This is the fixed plate that a spring brake's disc is pressed against. The lining that rubs on it spans 33 to 39.6 mm in diameter and pushes with 108 N, bringing half of the brake's 1.37 N m. Three posts, 4.5 mm across on a 45 mm circle, carry the plate, each with an M2.5 screw through it; a toothed hub 31 mm across turns in its centre, and screw heads around it leave a circle of 52 mm. If the plate sags between the posts, the brake's 0.2 mm working gap suffers.

Sag sets the thickness. Between two posts the ring is about 38 mm long and 5.5 mm wide and carries a third of the load, 36 N. Taken as a straight built-in beam, it bends about 0.016 mm at 1.5 mm thick. At 1 mm it would bend 0.05 mm, a quarter of the gap.

The ring runs from 32 mm, which clears the hub by 0.5 mm all round, to 43 mm, enough to back the whole lining. Only at the posts does it reach out to 51 mm, in three ears 12 mm wide with 2.7 mm holes. Their corners are rounded 1.5 mm.

It is a flat outline, so it is laser cut from bright S235 sheet, whose surface is good enough for the lining without grinding. Nickel plating keeps the rubbing face from rusting while the brake stands closed.

CAD program (CadQuery, mm):

```python
"""Counterplate."""

import math
import cadquery as cq


def polar(radius, angle):
    return radius * math.cos(math.radians(angle)), radius * math.sin(math.radians(angle))


def circle_of(pcd, count, start=0.0):
    return [polar(pcd / 2, start + 360 * k / count) for k in range(count)]


clear_of = {2: 2.2, 2.5: 2.7}
brake_lead_angle = 345
brake_d = 51
brake_pcd = 45
counter_t = 1.5
counter_bore = 32
counter_rim_d, counter_ear_w = 43, 12
spacer_angle = brake_lead_angle - 15
brake_spacers = circle_of(brake_pcd, 3, spacer_angle)


def near(edge, points, reach):
    c = edge.Center()
    return any(math.dist((c.x, c.y), p) < reach for p in points)


ears = (
    cq.Workplane("XY")
    .polarArray(brake_pcd / 2, spacer_angle, 360, len(brake_spacers))
    .rect(counter_ear_w, counter_ear_w)
    .extrude(counter_t)
)

result = (
    cq.Workplane("XY")
    .circle(counter_rim_d / 2)
    .extrude(counter_t)
    .union(ears)
    .intersect(cq.Workplane("XY").circle(brake_d / 2).extrude(counter_t))
    .edges("|Z")
    .filter(lambda e: near(e, brake_spacers, counter_ear_w * 0.7))
    .fillet(1.5)
    .cut(cq.Workplane("XY").circle(counter_bore / 2).extrude(counter_t))
    .cut(cq.Workplane("XY").pushPoints(brake_spacers).circle(clear_of[2.5] / 2).extrude(counter_t))
)
```
